- Supports the edge of a plastic roof panel above a vehicle's side doors.
- Datum: an M6 threaded insert in the vertical inner face of a 30 x 30 mm aluminium roof rail.
- The roof's underside is about 115 mm above the screw, measured 28 mm inward from the rail's face. There it rises inward at 12°.
- The height varies by up to 4 mm either way between vehicles.
- The roof is held by a bead of elastic adhesive, 25 mm along the rail and 40 mm across, 4.8 mm thick once pressed. The bead needs flat metal under all of it.
- Load: about 20 N in a 3 g jolt.
- The panel must come off together with its supports.
- Dry side of the roof; 400 a year.

The job is to carry a flat pad from a vertical face to a sloping roof, with some adjustment. One strip of 3.04 mm 5052-H32, laser-cut and folded once, does it. This alloy folds well and needs no coating here.

The foot stands against the rail. Its slot lets the screw sit 106 to 114 mm below the pad's level. The middle, 110 mm, plus the 4.8 mm bead meets the roof at 115 mm, with 4 mm to spare each way.

The upper leg is folded to 102° from the foot, so it follows the 12° slope and the bead keeps an even thickness. The strip is 26 mm wide, and the leg runs on past the bead, which starts clear of the bend.

At 20 N and 28 mm from the rail, bending is 0.56 N m, or 19 MPa beside the slot. With its one screw undone, the bracket comes off with the roof.

CAD program (FreeCAD, mm):

```python
"""Long eaves bracket. The origin lies on the rail's face, level with the pad's middle and 110 above the screw at mid-slot; x points up, z inward."""

import math
import FreeCAD as App
import Part
from FreeCAD import Vector

GAUGE_11 = 3.04
CLEAR = {3: 3.4, 4: 4.5, 6: 6.6, 8: 9, 10: 11, 12: 13}
PAD = (25, 40)
PAD_RISE = 28
EAVES_REACH = {"Short eaves bracket": 83, "Long eaves bracket": 114}
EAVES_SLOT = 8
EAVES_LEAN = -12


def prism(corners, width):
    """A solid across y, centred on the XZ plane, through corners (point, radius); radius 0 leaves a corner sharp."""
    points = [p - Vector(0, width / 2, 0) for p, radius in corners]
    solid = Part.Face(Part.makePolygon(points + points[:1])).extrude(Vector(0, width, 0))
    for p, radius in corners:
        if radius:
            edges = [e for e in solid.Edges if e.CenterOfMass.distanceToPoint(p) < 1e-3]
            solid = solid.makeFillet(radius, edges)
    return solid


def strip(line, thickness, radius):
    """The section of a folded sheet: line is its right-hand face, radius the inner radius of its bends."""
    normals = [(b - a).cross(Vector(0, 1, 0)).normalize() for a, b in zip(line, line[1:])]
    face, back = [], []
    for k, p in enumerate(line):
        a, b = normals[max(k - 1, 0)], normals[min(k, len(normals) - 1)]
        q, turn = p + (a + b) * (thickness / (1 + a.dot(b))), b.cross(a).y
        bend = abs(turn) > 1e-9
        face.append((p, radius + thickness * (turn > 0) if bend else 0))
        back.append((q, radius + thickness * (turn < 0) if bend else 0))
    return face + back[::-1]


def bracket_angle(reach, pad, rise, lean=0):
    """The foot lies on the rail; the pad's middle is rise inward from the origin, along z."""
    slope, width, above = math.tan(math.radians(lean)), pad[0] + 1, pad[1] / 2 + 2
    line = [Vector(-reach - 10, 0, 0), Vector(rise * slope, 0, 0), Vector(-above * slope, 0, rise + above)]
    return prism(strip(line, GAUGE_11, 4), width)


def slot_cutter(x, length, diameter, depth):
    """A slot along x, centred on x, length between the centres of its ends; it runs 1 past both faces of the sheet."""
    x1, x2, r, z = x - length / 2, x + length / 2, diameter / 2, -1
    wire = Part.Wire([
        Part.LineSegment(Vector(x1, -r, z), Vector(x2, -r, z)).toShape(),
        Part.Arc(Vector(x2, -r, z), Vector(x2 + r, 0, z), Vector(x2, r, z)).toShape(),
        Part.LineSegment(Vector(x2, r, z), Vector(x1, r, z)).toShape(),
        Part.Arc(Vector(x1, r, z), Vector(x1 - r, 0, z), Vector(x1, -r, z)).toShape(),
    ])
    return Part.Face(wire).extrude(Vector(0, 0, depth + 2))


kind = "Long eaves bracket"
reach = EAVES_REACH[kind]
slot = EAVES_SLOT
lean = EAVES_LEAN

bracket = bracket_angle(reach, PAD, PAD_RISE, lean)
bracket = bracket.cut(slot_cutter(slot / 2 - reach, slot, CLEAR[6], GAUGE_11))

result = bracket
Part.show(result)
```
